Each chuck has two coolant feeds that a fitter must be able to open or shut with a 2 mm hex key, without removing anything. You are designing the screw that does it; 6,000 a year.

Depths count from the surface where the hole starts. It is M4x0.5 with full thread to 9.2 and is drilled to 10. A 3 mm feed continues from there, its edge at 10.15. An inlet breaks into the thread from one side between 4.9 and 9.1.

Shut, the screw closes the 3 mm feed against 80 bar from within, a force of 57 N. Open, it lets coolant pass from inlet to feed but still closes the hole's outer end. In neither position may it stand above the surface, where a gripper works. It lives in emulsion and spins at 18,000 rpm, so it must not creep.

One screw has two places to seal, so it has a thread for the outer end and a needle for the inner one. The thread is 4 long. Open, with the head 0.5 below the surface, it ends at 4.5, just short of the inlet, and stands in unbroken thread. Sealant there makes it tight and keeps it from creeping; it is renewed at each changeover.

The needle is 3.4 across, slim enough for the thread's core, and brings the length to 6.4. Its 45-degree cone narrows to 2.4 and seats on the edge of the 3 mm feed after about seven turns. The thread then ends at 8, still within the full thread. Without the needle, the thread would have to run past the tap's reach to close the feed.

The price is that the open needle's tip covers part of the inlet.

It is turned from 42CrMo4 and hardened, because a socket for a 2 mm key rounds out easily in soft steel. Blackening gives some protection in emulsion.

The model, in CadQuery:

```python
"""Coolant screw. z = 0 is its head, 0.5 below the hole's surface when open; the needle points to -z."""

from math import cos, radians, tan
import cadquery as cq

DRILL_POINT = 118
POINT = 1 / tan(radians(DRILL_POINT / 2))  # length of a drill's point per mm of radius
BREAK = 0.3
FEED_TAP_M = 4
VALVE_L, VALVE_THREAD, NEEDLE_D, NEEDLE_TIP_D = 6.4, 4, 3.4, 2.4
VALVE_HEX, VALVE_SOCKET, VALVE_DRILLED = 2.05, 2, 2.5  # for a 2 key of ISO 2936


def drilling(d, depth, point=POINT, above=0):
    """The room that a drill leaves below z = 0."""
    return (
        cq.Workplane("XZ")
        .polyline([(0, above), (0, -depth - d / 2 * point), (d / 2, -depth), (d / 2, above)])
        .close()
        .revolve(360, (0, 0, 0), (0, 1, 0))
    )


def socket(across_flats, depth, drilled):
    """The room of a hexagon socket and of its pilot hole."""
    room = cq.Workplane("XY").polygon(6, across_flats / cos(radians(30))).extrude(-depth)
    return drilling(across_flats, drilled).add(room)


def half_section(*points):
    """A polygon of (diameter, z) corners."""
    return [(d / 2, z) for d, z in points]


step = (FEED_TAP_M - NEEDLE_D) / 2
tip = (NEEDLE_D - NEEDLE_TIP_D) / 2
screw = (
    cq.Workplane("XZ")
    .polyline(half_section(
        (0, 0), (0, -VALVE_L), (NEEDLE_TIP_D, -VALVE_L), (NEEDLE_D, tip - VALVE_L), (NEEDLE_D, -VALVE_THREAD),
        (FEED_TAP_M, step - VALVE_THREAD), (FEED_TAP_M, -BREAK), (FEED_TAP_M - 2 * BREAK, 0)))
    .close()
    .revolve(360, (0, 0, 0), (0, 1, 0))
    .cut(socket(VALVE_HEX, VALVE_SOCKET, VALVE_DRILLED))
)

result = screw
```
